This frame closes the top edge of a welded outdoor steel tank, 450 x 500 mm outside with 3 mm walls, and carries the lid's rubber gasket. Measured from the tank's centre, M8 lid bolts stand at x = ±240, seven a side at 88 mm pitch, and M8 studs welded to the lid come down at y = ±263, four an end at 96 mm pitch; a 12 mm sleeve round each one rests on the frame and limits the gasket's squeeze. The lid's edges turn down outside it and leave 504 x 550 mm. The tank may hold 0.15 bar, and four 30 mm wide lifting lugs are welded under the frame at x = ±246, y = ±234, where two may have to carry the whole 165 kg breaker. We need 2,000 a year.

The gasket needs one flat, unbroken face, so I cut the frame in one piece from S235 plate by laser. Four welded strips would put a seam across the seal at each corner.

The opening is 444 x 494 mm, flush with the inside of the tank walls. The outside is 500 x 548 mm, which passes inside the lid's turned-down edges.

Lifting sets the thickness. Two lugs take 165 x 9.81/2 = 809 N each, 21 mm outside the wall. On a 30 mm wide strip of 6 mm plate that gives 809 x 21/180 = 94 MPa. At 4 mm it would be 212 MPa, too near the yield of S235.

The bolt holes are 9 mm. The stud holes are 10 mm, because eight studs fixed to the lid must all enter at once. Both leave a land under the 12 mm sleeves.

The model, in build123d:

```python
"""Tank rim."""

from build123d import *

ORIGIN = (0, 0)
CUT = Mode.SUBTRACT
CLEARANCE = {3: 3.4, 4: 4.5, 5: 5.5, 6: 6.6, 8: 9, 10: 11, 12: 13.5, 16: 17}
TANK_W = 450
TANK_L = 500
TANK_T = 3
TANK_CORNER = 6
RIM_T = 6
RIM_W = 500
RIM_L = 548
LID_BOLT_X, LID_BOLT_PITCH, LID_BOLTS = 240, 88, 7
LID_STUD_Y = 263
LID_STUD_PITCH = 96
LID_STUDS = 4
LID_STUD_HOLE = 10


def circles(diameter, *places):
    with BuildSketch() as sketch:
        with Locations(*(places or [ORIGIN])):
            Circle(diameter / 2)
    return sketch.sketch


def rounded(width, height, radius):
    with BuildSketch() as sketch:
        RectangleRounded(width, height, radius)
    return sketch.sketch


LID_BOLT_PLACES = [(x, (k - (LID_BOLTS - 1) / 2) * LID_BOLT_PITCH) for x in (-LID_BOLT_X, LID_BOLT_X) for k in range(LID_BOLTS)]
LID_STUD_PLACES = [((k - (LID_STUDS - 1) / 2) * LID_STUD_PITCH, y) for y in (LID_STUD_Y, -LID_STUD_Y) for k in range(LID_STUDS)]
width = RIM_W
thickness = RIM_T
bolt_hole = CLEARANCE[8]
stud_hole = LID_STUD_HOLE

with BuildPart() as frame:
    extrude(rounded(width, RIM_L, 4), thickness)
    extrude(rounded(TANK_W - 2 * TANK_T, TANK_L - 2 * TANK_T, TANK_CORNER), thickness, mode=CUT)
    extrude(circles(bolt_hole, *LID_BOLT_PLACES), thickness, mode=CUT)
    extrude(circles(stud_hole, *LID_STUD_PLACES), thickness, mode=CUT)

result = frame.part
```
